A return spring has to pull a grease pump's plunger back after each stroke, and it needs a seat on the plunger. The same seat should keep the plunger from falling out when the whole element is unscrewed.

Datum: the back face of the plunger's head, which is 10 mm across. Beyond it comes a 6.13 mm neck, 5 mm long, with a 0.5 mm root radius, then a 5.992 mm shank over which your part is fitted. The spring has 1.8 mm wire, is 16 mm outside and 12.4 inside, and pushes toward the head with 52 to 88 N. Its other end grips a 12.7 mm seat on the element's barrel. The barrel's 11.5 mm nose comes as near as 6 mm. Everything must pass out through an M20 × 1.5 thread. Quantity 4,000 a year, always in grease.

The spring pushes this collar against the plunger's head, so the press fit only has to keep the two together. Free-cutting steel, turned and reamed, is enough.

The bore is 6.1 mm: it slides over the shank and grips the neck by 0.03 mm. A 90° countersink, 7.4 mm wide, clears the root radius, so the face seats flat on the head.

A flange 16 mm across and 2 thick takes the spring and still passes the M20 thread. Above it a 12.7 mm seat, 2 mm long, is 0.3 mm larger than the spring's inside. The end coil grips it, and so holds the plunger when the element is out. From there a cone narrows to 11.5 mm to lead the spring on.

The total length is 5 mm, which leaves 1 mm to the barrel's nose at the end of the stroke.

CAD program (CadQuery, mm):

```python
"""Spring retainer."""

import cadquery as cq

NOSE_D = 11.5
RETAINER_D, RETAINER_T, RETAINER_L, RETAINER_BORE, RETAINER_MOUTH = 16, 2, 5, 6.1, 7.4
GRIP_D = 12.7
GRIP_L = 2
RETAINER = [(RETAINER_D, 0), (RETAINER_D, RETAINER_T), (GRIP_D, RETAINER_T), (GRIP_D, RETAINER_T + GRIP_L), (NOSE_D, RETAINER_L)]

# pressed on the plunger's neck; the spring ties it to the element
retainer = (
    cq.Workplane("XZ")
    .polyline([(0, 0), *[(d / 2, z) for d, z in RETAINER], (0, RETAINER_L)])
    .close()
    .revolve(360, (0, 0), (0, 1))
    .faces("<Z")
    .workplane(origin=(0, 0, 0))
    .cskHole(RETAINER_BORE, RETAINER_MOUTH, 90)
)

result = retainer
```
